When a user pulls the handle of a plug-in transceiver, this part frees it from the host's cage. Datum: nose face (y), port axis (z), centre plane (x). It runs 2.0 forward in open side channels, z -1.75 to 2.25, whose inner walls stand at x ±8.35, and ±7.65 near the latch; the body's side is at ±9.175. Each cage flap drops 0.9 deep in front of shoulders at y 53.6, which leave a slot from z -0.75 to 1.25 between them. The flaps must be lifted flush. Notches in the shell, y 25 to 30 and down to z -3.15, end the travel. Two springs, 2.2 in diameter, at x ±6.55, z 1.1, reach back to y 25.2 and push with up to 6.8 N each. The cover leaves a cross slot at y 23 to 30, up to z 3.55. The handle's cheeks, 1.8 thick, are centred on x ±8.35 ahead of y 5.85 and pull with 50 N in all. 50,000 a year.

Only a thin strip fits between wall and flap, so I stamp and bend it from 0.5 stainless 304 in a progressive die, with inside bend radii of 0.5, and tumble it.

Two arms 3.8 high are joined by a bridge 3.6 wide, which makes both flaps lift together and carries the piece through the die. Near its end each arm dips to clear the flap, then rises at 30° into a wedge 1.8 high that passes the slot between the shoulders. Its crest stands at x 9.17, flush with the body, and 2.0 of travel brings it in front of the shoulder. The dip's inner face stands at x 7.65 and bears on the wall, so that the flap can't press the arm in: a gap of 0.1 there would let the crest sink to x 9.07, short of flush. I ask the shell's designer to cast this wall upright at x 7.65, from y 46.8 to the shoulder: 1° of draft over its height of 4.0 would bring its foot out by 0.07 and push the crest out past the body's side.

Lugs 3.0 long in the 5.0 notches stop it at both ends; 25 N on each shears 1.5 mm² at 17 MPa. Fingers bent down from the bridge meet the springs: 6.8 N at 2.05 makes about 150 MPa. The front tangs have two 1.8 holes each, to key the handle.

The part in CadQuery (millimetres):

```python
"""Latch slider."""

from math import radians, tan
import cadquery as cq

BODY_H = 8.5
BODY_TOP = 4.5
NOSE_L = 34.8
STOP_Y = NOSE_L + 48.4  # the module's stop face, 48.2 or more behind the nose
SHOULDER_Y = STOP_Y - 29.6
NOSE_W, NOSE_H = 18.6, 12.0
SNOUT_L = 6.0
STRIP_T, STRIP_R, RAMP = 0.5, 0.5, 30
ARM_Z, ARM_H, WEDGE_H = BODY_TOP - BODY_H / 2, 3.8, 1.8
TANG_X, ARM_X, DIP_X, CREST_X = 8.35, 8.85, 7.9, 8.92  # middle of the strip; the dip bears on the wall at 7.65
TANG_Y, TANG_BOTTOM, TANG_HOLE_D = (0, 4.8), -4.5, 1.8
TANG_HOLES = [(sum(TANG_Y) / 2, z) for z in (0.3, -2.6)]
JOGS = [(SNOUT_L + 0.2, TANG_X, ARM_X), (SHOULDER_Y - 6.0, ARM_X, DIP_X), (SHOULDER_Y - 0.37, DIP_X, CREST_X)]
WEDGE_Y = (SHOULDER_Y - 1.4, SHOULDER_Y + 2.6)
LUG_Y, LUG_BOTTOM = (27.0, 30.0), -3.0
BRIDGE_Y, BRIDGE_TOP = (26.2, 29.8), 3.4
SPRING_D = 2.2
SPRING_X = 6.55
FINGER_Y, FINGER_BOTTOM = BRIDGE_Y[0] - STRIP_R - STRIP_T, 0.15


def jog_run(x0, x1):
    return abs(x1 - x0) / tan(radians(RAMP))


def arm_outline():
    """The side view of a slider arm: corners as (y, z)."""
    top, bottom = ARM_Z + ARM_H / 2, ARM_Z - ARM_H / 2
    upper, lower = ARM_Z + WEDGE_H / 2, ARM_Z - WEDGE_H / 2
    return [(TANG_Y[0], top), (TANG_Y[0], TANG_BOTTOM), (TANG_Y[1], TANG_BOTTOM), (TANG_Y[1], bottom),
            (LUG_Y[0], bottom), (LUG_Y[0], LUG_BOTTOM), (LUG_Y[1], LUG_BOTTOM), (LUG_Y[1], bottom),
            (WEDGE_Y[0], bottom), (WEDGE_Y[0], lower), (WEDGE_Y[1], lower), (WEDGE_Y[1], upper),
            (WEDGE_Y[0], upper), (WEDGE_Y[0], top)]


bend_r = STRIP_R + STRIP_T / 2
outer_r = STRIP_R + STRIP_T
path = [(TANG_X, 0), *[p for y, x0, x1 in JOGS for p in ((x0, y), (x1, y + jog_run(x0, x1)))], (CREST_X, WEDGE_Y[1] + 1)]

# Arm: tang, flush run, dip under the cage's flap, and wedge
strip = cq.Wire.makePolygon([cq.Vector(x, y, 0) for x, y in path]).fillet(bend_r).offset2D(STRIP_T / 2)[0]
side = (
    cq.Workplane("YZ")
    .polyline(arm_outline())
    .close()
    .extrude(NOSE_W)
    .edges("|X")
    .fillet(STRIP_T / 2)
    .cut(cq.Workplane("YZ").pushPoints(TANG_HOLES).circle(TANG_HOLE_D / 2).extrude(NOSE_W))
)
arm = cq.Workplane("XY").add(strip).toPending().extrude(NOSE_H / 2, both=True).intersect(side)

# Half of the bridge
bridge = (
    cq.Workplane("XZ", origin=(0, BRIDGE_Y[1], 0))
    .moveTo(0, BRIDGE_TOP)
    .hLineTo(ARM_X + STRIP_T / 2 - outer_r)
    .tangentArcPoint((outer_r, -outer_r))
    .vLineTo(ARM_Z)
    .hLine(-STRIP_T)
    .vLineTo(BRIDGE_TOP - outer_r)
    .tangentArcPoint((-STRIP_R, STRIP_R))
    .hLineTo(0)
    .close()
    .extrude(BRIDGE_Y[1] - BRIDGE_Y[0])
)

# Finger that bears on the spring
finger = (
    cq.Workplane("YZ", origin=(SPRING_X, 0, 0))
    .moveTo(BRIDGE_Y[1], BRIDGE_TOP)
    .hLineTo(FINGER_Y + outer_r)
    .tangentArcPoint((-outer_r, -outer_r))
    .vLineTo(FINGER_BOTTOM)
    .hLine(STRIP_T)
    .vLineTo(BRIDGE_TOP - outer_r)
    .tangentArcPoint((STRIP_R, STRIP_R))
    .hLineTo(BRIDGE_Y[1])
    .close()
    .extrude(SPRING_D / 2, both=True)
)

result = arm.union(bridge).union(finger).mirror("YZ", union=True)
```
